- Meets a stream of mortar on the axis of a spinner and turns it outward into three blades, without choking it.
- Datum: the inner face of the spinner's disc. A fixed tube of 25 mm bore ends 16 mm in front of it and delivers up to 40 L/min.
- Disc: 9 mm thick, with a 46 mm hole that widens to 51.3 mm over the first 3 mm. The 46 mm hole's edges are chamfered, 0.5 mm at the step, which clears a fillet at the plug's root, and 1 mm outside.
- The blades' inner ends stand at radius 19 and rest on the disc's inner face.
- It spins with the disc, at 4,500 rpm and up to 8,800.
- This is the hardest-worn spot in the machine, so it is replaced by itself once the disc is off.
- 25 a year, and spares.

The stream has to turn through a right angle, so I give it a cone with 45 degree flanks: 4 mm across at the tip, 34 at the base and 15 high. The tip comes to 1 mm from the tube's mouth.

That must not throttle the flow. Square to the cone, the gap from the edge of the tube's bore is 8.1 mm, at a mean radius of 9.6 mm. That makes 490 mm² of passage, the same as the bore's 491.

The base ends at radius 17, 2 mm inside the blades. Beyond it a flat rim, 51 mm across and 3 mm thick, fills the disc's recess and lies under the blades' ends. They trap it, so no screw sits in the stream. A 45.85 mm body fills the rest of the hole, flush outside.

It is plain turning in 420 stainless, hardened right through to 52 HRC, so it stays hard as it wears down.

The model, in FreeCAD:

```python
"""Deflector. The wear plug in the disc, which the stream of mortar meets; the blades hold its rim."""

import FreeCAD as App
import Part
from FreeCAD import Vector

EDGE = 0.5
DISC_T = 9
DEFLECTOR_D = 46
DEFLECTOR_SEAM = 1
DEFLECTOR_RIM_D, DEFLECTOR_RIM_T, DEFLECTOR_BASE_D, DEFLECTOR_TIP_D, DEFLECTOR_H, DEFLECTOR_PLAY = 51, 3, 34, 4, 15, 0.15


def circles(shape, d, z):
    """The round edges of diameter d at height z."""
    return [e for e in shape.Edges if isinstance(e.Curve, Part.Circle)
            and abs(e.Curve.Radius - d / 2) < 0.01 and abs(e.Curve.Center.z - z) < 0.01]


plug_d = DEFLECTOR_D - DEFLECTOR_PLAY

tip = Part.makeCone(DEFLECTOR_TIP_D / 2, DEFLECTOR_BASE_D / 2, DEFLECTOR_H, Vector(0, 0, -DEFLECTOR_H))
rim = Part.makeCylinder(DEFLECTOR_RIM_D / 2, DEFLECTOR_RIM_T)
plug = Part.makeCylinder(plug_d / 2, DISC_T - DEFLECTOR_RIM_T, Vector(0, 0, DEFLECTOR_RIM_T))

deflector = rim.multiFuse([tip, plug]).removeSplitter().Solids[0]
deflector = deflector.makeChamfer(EDGE, circles(deflector, DEFLECTOR_RIM_D, DEFLECTOR_RIM_T))
deflector = deflector.makeChamfer(DEFLECTOR_SEAM, circles(deflector, plug_d, DISC_T))
deflector = deflector.makeFillet(EDGE, circles(deflector, plug_d, DEFLECTOR_RIM_T))

result = deflector
Part.show(result)
```
